This piece closes the top of a toy quadcopter and clamps its soft foam body to the frame beneath. Heights are from the ground, x and y from the middle of the craft, in mm.

- The foam has a recess of 29.1 × 49.6, corner radius 4.8. Its seat is arched across to radius 60, crown at z = 33.5, round an opening of 25.5 × 42.5.
- The frame offers four bosses at (±10.7, ±21.2), tops at z = 23, 3.4 across, with 1.12 pilot holes. The foam is open 5.5 wide above each.
- Plugs and a 2.4 GHz aerial reach up to z = 30 underneath; the signal must pass.
- The foam may be squeezed by no more than half a millimetre, however hard the piece is fixed.
- In a hard landing the frame hangs from this piece with 34 N.
- Only a tool may open it. 100,000 a year.

The aerial underneath rules out metal. ABS is stiff enough for a 1 mm plate, and at this volume an injection mould pays.

The plate is 28.5 × 49 mm and follows the seat's 60 mm arch, which also stiffens it. Its underside crowns at z = 33.1, so it squeezes the foam by 0.4 mm. Then four posts land on the frame's bosses and stop it, whatever the screws do.

Each post is 4.9 mm across at its foot, round a 3 mm well that takes the 2.7 mm head of a 1.4 × 6 tapping screw. That leaves walls of 0.95 mm, close to the plate's thickness. The well's floor is 1.2 mm thick, so 4.8 mm of screw goes into the boss. A landing puts 34 / 4 = 8.5 N on each floor; sheared round the head, π × 2.7 × 1.2 = 10 mm², that is under 1 MPa.

Posts and wells draft 0.6°.

The model, in FreeCAD:

```python
"""Cover."""

import math
import FreeCAD as App
import Part
from FreeCAD import Vector

PARTING = 23
COVER_W = 28.5
COVER_L = 49
COVER_R = 4.5
COVER_T = 1
COVER_TOP = 34.1
COVER_ARCH = 60
SCREW_X, SCREW_Y, WELL_D = 10.7, 21.2, 3
COVER_SCREWS = [(sx * SCREW_X, sy * SCREW_Y) for sx in (-1, 1) for sy in (-1, 1)]
POST_D, POST_FLOOR = 4.9, 1.2
CLEAR_D = 1.8
LEAD_IN = 0.3
DRAFT = 0.6
TRAY_TOP = PARTING


def tan(degrees):
    return math.tan(math.radians(degrees))


def arch(top, length):
    """What lies under an arch across the cover whose crown is at the height top."""
    cylinder = Part.makeCylinder(COVER_ARCH, length, Vector(0, 0, -length / 2))
    cylinder.rotate(Vector(0, 0, 0), Vector(1, 0, 0), 90)
    cylinder.translate(Vector(0, 0, top - COVER_ARCH))
    return cylinder


cover = Part.makeBox(COVER_W, COVER_L, COVER_TOP, Vector(-COVER_W / 2, -COVER_L / 2, TRAY_TOP))
cover = cover.makeFillet(COVER_R, [e for e in cover.Edges if e.BoundBox.ZLength > 1])
cover = cover.cut(arch(COVER_TOP - COVER_T, 2 * COVER_L))

high = COVER_TOP - TRAY_TOP
posts = [
    Part.makeCone(POST_D / 2, POST_D / 2 + high * tan(DRAFT), high, Vector(x, y, TRAY_TOP))
    for x, y in COVER_SCREWS
]
cover = cover.fuse(posts).removeSplitter()
cover = cover.common(arch(COVER_TOP, 2 * COVER_L)).removeSplitter()

top_face = max(cover.Faces, key=lambda f: f.CenterOfMass.z)
cover = cover.makeFillet(COVER_T / 3, top_face.Edges)
cover = cover.makeChamfer(LEAD_IN, [e for e in cover.Edges if e.CenterOfMass.z < TRAY_TOP + 0.01])

for x, y in COVER_SCREWS:
    well = Part.makeCone(WELL_D / 2, WELL_D / 2 + high * tan(DRAFT), high, Vector(x, y, TRAY_TOP + POST_FLOOR))
    clear = Part.makeCylinder(CLEAR_D / 2, POST_FLOOR, Vector(x, y, TRAY_TOP))
    cover = cover.cut(well).cut(clear)

result = cover
Part.show(result)
```
